Inside the reusable holder of a 50 mL syringe, this ring must grip the barrel by a twist of under a quarter turn and at most 0.5 N m, pull its mouth up without play, carry 60 N and click against back-turn. Below the mouth, the barrel has three lugs at 120°, 45.5 mm across and 50° wide, with rims 1.2 mm thick whose feet follow a 10 mm lead and lie 3.0 mm down at the middle, outside a 41.5 mm flange. The polypropylene holder stops the mouth with a ridge 38.4 mm across its middle, offers a 49.2 mm bore from 5.3 mm below the mouth up to a shoulder level with it, and is open 49.8 mm wide at 6.7 mm; it is autoclaved at 121 °C, and 20,000 rings are needed a year, one for every 25 syringes.

Three helical ledges turn the twist into a pull. A 10 mm lead is a slope of 4°, which friction holds. Their tops sit 0.08 mm high against the lugs, so they spring and clamp with an estimated 38 N, at about 0.46 N m. End stops 9° past firm leave 0.25 mm for scatter.

Each ledge is 1.5 mm thick and reaches in to 42.1 mm, fully under the rim. At 20 N a ledge, bending is about 3 MPa. The mouth is chamfered from 48.2 to 46.1 mm to lead the lugs in.

Three upright leaves, 5 mm wide and 0.9 mm thick at the root, carry pips that drop 0.4 mm behind the lugs. Bending them that far strains the root about 2.5%, normally only while a lug passes.

Polypropylene matches the holder, so a band 0.2 mm proud and 1.4 mm long melts into its bore. As a separate ring, the piece can mould with a straight pull, the ledges formed from above and below. At each leaf, the ring's foot is cut back flush with the leaf's inner face, 23.15 mm from the axis, over the leaf's 5 mm width. Left round, the foot would stand 0.1 to 0.24 mm inside that face, an undercut shut in by the pip above.

CAD program (build123d, mm):

```python
"""Bayonet ring, on the syringe's axis, z. 0 is at the barrel's outlet; the barrel's mouth faces up, at MOUTH_Z."""

from math import radians, tan
from build123d import *

DRAFT_ANGLE = 1
DRAFT = tan(radians(DRAFT_ANGLE))
WELD, WELD_L = 0.2, 1.4  # the band that melts in an ultrasonic shear joint: overlap a side, and length
MOUTH_Z = 116.5
FLANGE_D = 41.5
LUGS = 3
LUG_D = 45.5
LUG_H = 3.0
LUG_ARC = 50
LUG_AT = -42
LUG_Z = MOUTH_Z - LUG_H  # the rim's foot at the lug's middle
RING_Z = 109.8
INSERT_D, INSERT_BORE, ENTRY_D, ENTRY_Z = 49.2, LUG_D + 0.6, 48.2, 111.2  # its mouth is chamfered to lead the lugs in
LEDGE_BORE, LEDGE_T, LEDGE_BEVEL = FLANGE_D + 0.6, 1.5, 0.4
LEAD = 10.0
LEDGE_START = -18
LEDGE_END = 37.5
NOSE_H, NOSE_ANGLE = 0.7, 25  # the ledge's nose draws in a lug that isn't quite home
PINCH = 0.08  # tightened by hand, ledges and lugs spring by this much and clamp with 38 N
SPARE_TURN = 9  # from firm to the end stop: takes up 0.25 of the mouldings' scatter
STOP_AT, STOP_L, STOP_T = LUG_ARC / 2 + SPARE_TURN, 2.8, 1.2
PAWL_BORE, PAWL_AT, PAWL_TOP = INSERT_BORE + 0.2, -27.5, MOUTH_Z - 0.3
PAWL_W, PAWL_T, PAWL_TIP_T, PAWL_SLIT = 5.0, 0.9, 0.65, 1.2  # the taper leaves it room to give
PIP_H, PIP_W, PIP_LAND, PIP_LEAD = 0.8, 1.2, 0.7, 1.1  # drops 0.4 behind the lug's end
PAWL_PATTERN = PAWL_BORE / 2, LUGS, LUG_AT + PAWL_AT


def radial(angle):
    """The plane through the axis at that angle: x is the radius, y the height."""
    return Plane(Rot(Z=angle) * Plane.XZ.location)


def corner(sketch, d, z):
    """The corner of a half section that lies at diameter d and height z."""
    return sketch.vertices().sort_by_distance((d / 2, z))[0]


def ramp(inner_d, z, start, end):
    """A helical shelf between two angles, bevelled below. At angle 0 its top lies at height z."""
    foot = z - LEDGE_T + LEAD * start / 360
    with BuildPart() as part:
        with BuildLine():
            Helix(LEAD, LEAD * (end - start) / 360, inner_d / 2, center=(0, 0, foot))
        with BuildSketch(Plane.XZ) as section:
            with Locations((inner_d / 2, foot)):
                Rectangle((ENTRY_D - inner_d) / 2, LEDGE_T, align=Align.MIN)
            chamfer(corner(section, inner_d, foot), LEDGE_BEVEL)
        sweep(is_frenet=True)
    return Rot(Z=start) * part.part


def insert_top():
    """The face on which the bayonet ring is welded home, as (radius, height)."""
    taper = (MOUTH_Z - ENTRY_Z) * DRAFT
    return [(INSERT_D / 2 - taper, MOUTH_Z), (INSERT_BORE / 2 + taper, MOUTH_Z)]


def ledge():
    """The ramp that draws a lug home, with its nose and its end stop."""
    nose_z = LUG_Z + LEAD * LEDGE_START / 360 - NOSE_H
    with BuildPart() as part:
        add(ramp(LEDGE_BORE, LUG_Z + PINCH, LEDGE_START, LEDGE_END))
        split(bisect_by=Plane(Pos(Z=nose_z) * Rot(Z=LEDGE_START) * Rot(X=NOSE_ANGLE)), keep=Keep.BOTTOM)
        with BuildSketch(Plane.XY.offset(LUG_Z)), PolarLocations(ENTRY_D / 2, 1, STOP_AT):
            Rectangle(STOP_L, STOP_T, align=(Align.MAX, Align.MIN))
        extrude(amount=PAWL_TOP - LUG_Z, taper=DRAFT_ANGLE)
    return part.part


def pawl():
    """An upright leaf with a pip, about the foot of its inner face. It is bent only while a lug passes."""
    lean = (PAWL_TOP - ENTRY_Z) * DRAFT
    outward, downward = (Align.MIN, Align.CENTER), (Align.CENTER, Align.MAX)
    with BuildPart() as part:
        with BuildSketch(Plane.XY.offset(ENTRY_Z)):
            Rectangle(PAWL_T, PAWL_W, align=outward)
        with BuildSketch(Plane.XY.offset(PAWL_TOP)), Locations((-lean, 0)):
            Rectangle(PAWL_TIP_T, PAWL_W - 2 * lean, align=outward)
        loft(ruled=True)
        with BuildSketch(Plane.YZ), Locations((0, PAWL_TOP)):
            Rectangle(PIP_W + 2 * PIP_LEAD, PIP_LAND + PIP_LEAD, align=downward)
        with BuildSketch(Plane.YZ.offset(-PIP_H)), Locations((0, PAWL_TOP)):
            Rectangle(PIP_W, PIP_LAND, align=downward)
        loft(ruled=True)
    return part.part


r = INSERT_D / 2
with BuildPart() as ring:
    with BuildSketch(radial(180)):
        Polygon((ENTRY_D / 2, RING_Z), (r, RING_Z), (r, ENTRY_Z), (r + WELD, ENTRY_Z), (r + WELD, ENTRY_Z + WELD_L),
                (r - WELD_L * DRAFT, ENTRY_Z + WELD_L), *insert_top(), (INSERT_BORE / 2, LUG_Z), (INSERT_BORE / 2, ENTRY_Z), align=None)
    revolve(axis=Axis.Z)

    # A window for each pawl
    with BuildSketch(Plane.XY.offset(MOUTH_Z)), PolarLocations(*PAWL_PATTERN):
        Rectangle(PAWL_W, PAWL_W + 2 * PAWL_SLIT)
    extrude(amount=ENTRY_Z - MOUTH_Z, taper=DRAFT_ANGLE, mode=Mode.SUBTRACT)

    # The foot is cut flush with each pawl's inner face, so that the core below the pip draws straight down
    with BuildSketch(Plane.XY.offset(ENTRY_Z)), PolarLocations(*PAWL_PATTERN):
        Rectangle(PAWL_T, PAWL_W, align=(Align.MAX, Align.CENTER))
    extrude(amount=RING_Z - ENTRY_Z, mode=Mode.SUBTRACT)
    with PolarLocations(*PAWL_PATTERN):
        add(pawl())
    with PolarLocations(0, LUGS, LUG_AT):
        add(ledge())

result = ring.part
```
